- Holds the two bearings in which a robot's steering leg turns, and hangs from a machined plate.
- Heights are from the plate's underside, on the leg's axis, upward positive.
- Plate: 32 mm thick, 70 mm bore, four M8 threads on a 96 mm circle.
- Bearings: two 32006 tapered rollers, 55 mm outside, 17 mm wide, back to back. The lower cone's outer face is at −41 mm, the upper one's at +32 mm.
- A gear turns directly above +32 mm.
- Shaft seal: 55 mm outside, 7 mm wide, below the lower bearing.
- A neighbouring lug leaves 75 mm of radius free under the plate.
- Loads: 1,960 N upward and 370 N m of tilting moment.
- Assembled at 20 °C, runs up to 50 °C, in splashed mud.
- Needed: eight a year.

Tilt governs. The bearings' middles are 56 mm apart, so 370 N m loads each with about 6.6 kN. Both seats must therefore share one axis, and a part turned from 6061-T6 bar gives that when the far seat is back-bored in the same clamping.

The upper half is a 69.95 mm spigot that fills the plate's bore. It takes the side load, and the plate backs its 7.5 mm wall. A flange 112 mm wide and 10 mm thick carries four screws. The wheel's load presses it against the plate. Below, the body is 80 mm in diameter, with 12.5 mm of wall where nothing supports it.

Between the seats the bore narrows to 48 mm. This leaves two 3.5 mm shoulders for the cups to bear on. The lower seat runs on to −49 mm and takes the seal as well.

The seats are 0.02 mm under size. At 50 °C aluminium outgrows the steel cups by about 0.018 mm, so almost no grip is left; bearing preload then keeps the cups on their shoulders.

CAD program (CadQuery, mm):

```python
"""Steering sleeve."""

import cadquery as cq

CLEARANCE = {3: 3.4, 4: 4.5, 5: 5.5, 6: 6.6, 8: 9, 10: 11}
LEAD = 0.5

SHRUNK = 0.02
TAPERS = {"32004": (20, 42, 15, 12), "32005": (25, 47, 15, 11.5), "32006": (30, 55, 17, 13)}  # bore, outside, width, cup width
PLATE_T = 32
SLEEVE_FOOT, LOWER_BEARING_Z, SLEEVE_SPIGOT = -49, -41, 70
SLEEVE_OUT = [(76, SLEEVE_FOOT), (80, SLEEVE_FOOT + 2), (80, -10), (111, -10), (112, -9.5), (112, 0), (SLEEVE_SPIGOT - 0.05, 0), (SLEEVE_SPIGOT - 0.05, PLATE_T - 1), (SLEEVE_SPIGOT - 2, PLATE_T)]
SLEEVE_SEAT = TAPERS["32006"][1] - SHRUNK
SLEEVE_IN = [(56, SLEEVE_FOOT), (SLEEVE_SEAT, SLEEVE_FOOT + LEAD), (SLEEVE_SEAT, LOWER_BEARING_Z + 17), (48, LOWER_BEARING_Z + 17), (48, PLATE_T - 17),
             (SLEEVE_SEAT, PLATE_T - 17), (SLEEVE_SEAT, PLATE_T - LEAD), (56, PLATE_T)]


def turned(outside, inside):
    """A body of revolution from its outer line and its bore, both from the lower end up."""
    points = [(d / 2, z) for d, z in [*outside, *inside[::-1]]]
    return cq.Workplane("XZ").polyline(points).close().revolve(360, (0, 0), (0, 1))


SLEEVE_HOLES = (
    cq.Workplane("XY", origin=(0, 0, -10))
    .polarArray(96 / 2, 45, 360, 4)
    .circle(CLEARANCE[8] / 2)
    .extrude(10)
)

sleeve = turned(SLEEVE_OUT, SLEEVE_IN).cut(SLEEVE_HOLES)

result = sleeve
```
